Design the spacer between the two plates of our vial trays. Vials 36 mm high stand on the base and pass through 27.8 mm holes in the 2 mm top plate. The gripper's fingers come down to 19 mm above the base; keep the top plate at least 2 mm below them, but hold the vials as high as possible. The nearest hole edge is 7.7 mm from the spacer's axis, where the base has an M3 thread and the top an M3 clearance hole.

It also stands on the deck, over an M3 thread, as a key in a 10 mm hole in a tray's or rack's base, with at most 1 mm of play all round, and carries a circuit board with 3.2 mm holes at least 10 mm above a metal floor. Expect splashes of water and alcohol. One machine takes 25, so 750 a year.

The fingers set the height. With a 2 mm top plate, 14.5 mm puts the tray's upper face at 16.5 mm, which leaves 2.5 mm under the fingers, or 0.8 mm over a button screw's head, and holds the vial at nearly half its height. The same length lifts the circuit board well beyond 10 mm.

The key hole sets the diameter: 8 mm in a 10 mm hole leaves 1 mm all round, and between the vials it stays 3.7 mm clear of the hole edges. A 3.4 mm bore takes an M3 screw right through in all three places.

I turn it from 8 mm bright aluminium bar, which needs no turning on the outside except a 0.3 mm chamfer at each end. The end face still has about 34 mm², so a clamping force of 1.5 kN presses with only 44 MPa. At 750 a year, one length for three jobs is worth having.

The model, in CadQuery:

```python
"""Tray spacer."""

import cadquery as cq

SPACER_D = 8
SPACER_H = 14.5
CLEARANCE = {3: 3.4, 4: 4.5, 5: 5.5, 6: 6.6, 8: 9}
SCREW = 3


def make_spacer(d, height, screw):
    return (
        cq.Workplane("XY")
        .circle(d / 2)
        .extrude(height)
        .edges("%CIRCLE")
        .chamfer(0.3)
        .faces(">Z")
        .workplane()
        .hole(CLEARANCE[screw])
    )


result = make_spacer(SPACER_D, SPACER_H, SCREW)
```
